- Steers 400 mm wide boxes toward the middle of a belt before they move onto a lift.
- It is screwed on top of a side rail, 40 mm wide, whose centre line is 300 mm from the belt's middle. The rail's top is level with the belt.
- Lengthwise zero is the guide's end at the lift; boxes come from the other end. M6 slot nuts in the rail are at 95 and 215 mm.
- At the lift a box may be at most 20 mm off centre toward this rail.
- A box pushes sideways with up to 75 N.
- A photocell bracket stands on the guide, 55 mm above the rail, held by one M6 screw at 143 mm on the rail's centre line.
- The rail begins at 80 mm; the space up to 300 mm is free. 80 a year.

Half a 400 mm box plus 20 mm puts the guiding edge 220 mm from the belt's middle, 80 mm inside the rail's centre line. The guide has to reach over the belt, so I fold it as a C: a foot on the rail, an upright on the outer side, and a top that reaches inward.

The top's edge is straight for 40 mm at the lift end, then tapers back by 62 mm over 200 mm. A box that arrives off centre meets a slope of about 17° and no corner.

In 3 mm S235, 75 N at the top bends the foot of the upright by 75 × 52 = 3,900 Nmm. Counting only the 160 mm that stand on the rail, that is 16 MPa.

The top hides the foot's screws, so 12 mm holes above them let a key through. A rivet nut takes the photocell's screw. The piece is laser cut, folded and zinc plated.

The part in CadQuery (millimetres):

```python
"""Box guide."""

import cadquery as cq

CLEAR = {3: 3.4, 4: 4.5, 5: 5.5, 6: 6.6, 8: 9, 10: 11}
RIVET_NUT = {5: (7, 10), 6: (9, 12)}  # hole, length as set
RAIL_W = 40
RAIL_IN = 280
RAIL_Y = RAIL_IN + RAIL_W / 2
EYE_FOOT = 18
GUIDE_X, GUIDE_H, GUIDE_T, GUIDE_SCREWS, GUIDE_EYE_X = (-410, -170), 55, 3, (-315, -195), -285
GUIDE_W, GUIDE_EDGE, GUIDE_LAND = 36, 220, 40  # its tapered edge brings a 400 wide box to within 20 of the middle

t, length, half, reach = GUIDE_T, GUIDE_X[1] - GUIDE_X[0], GUIDE_W / 2, GUIDE_EDGE - RAIL_Y
screws = [(x - GUIDE_X[0], 0) for x in GUIDE_SCREWS]

# folded sheet, bent at an inner radius of t
guide = (
    cq.Workplane("YZ")
    .polyline([
        (-half, 0), (half, 0), (half, GUIDE_H), (reach, GUIDE_H),
        (reach, GUIDE_H - t), (half - t, GUIDE_H - t), (half - t, t), (-half, t),
    ])
    .close()
    .extrude(length)
)
guide = guide.edges("|X").filter(lambda e: abs(e.Center().y - half) < 0.01).fillet(2 * t)
guide = guide.edges("|X").filter(lambda e: abs(e.Center().y - (half - t)) < 0.01).fillet(t)

# tapered edge
guide = guide.cut(
    cq.Workplane("XY")
    .polyline([(GUIDE_LAND, reach), (length, reach), (length, -half)])
    .close()
    .extrude(GUIDE_H)
)

# screw holes, with access for the driver from above
guide = guide.cut(cq.Workplane("XY").pushPoints(screws).circle(CLEAR[6] / 2).extrude(t))
top = cq.Workplane("XY", origin=(0, 0, GUIDE_H))
guide = guide.cut(top.pushPoints(screws).circle(12 / 2).extrude(-t))

# rivet nut for the eye
guide = guide.cut(
    top.moveTo(GUIDE_EYE_X + EYE_FOOT - GUIDE_X[0], 0).circle(RIVET_NUT[6][0] / 2).extrude(-t)
)

result = guide
```
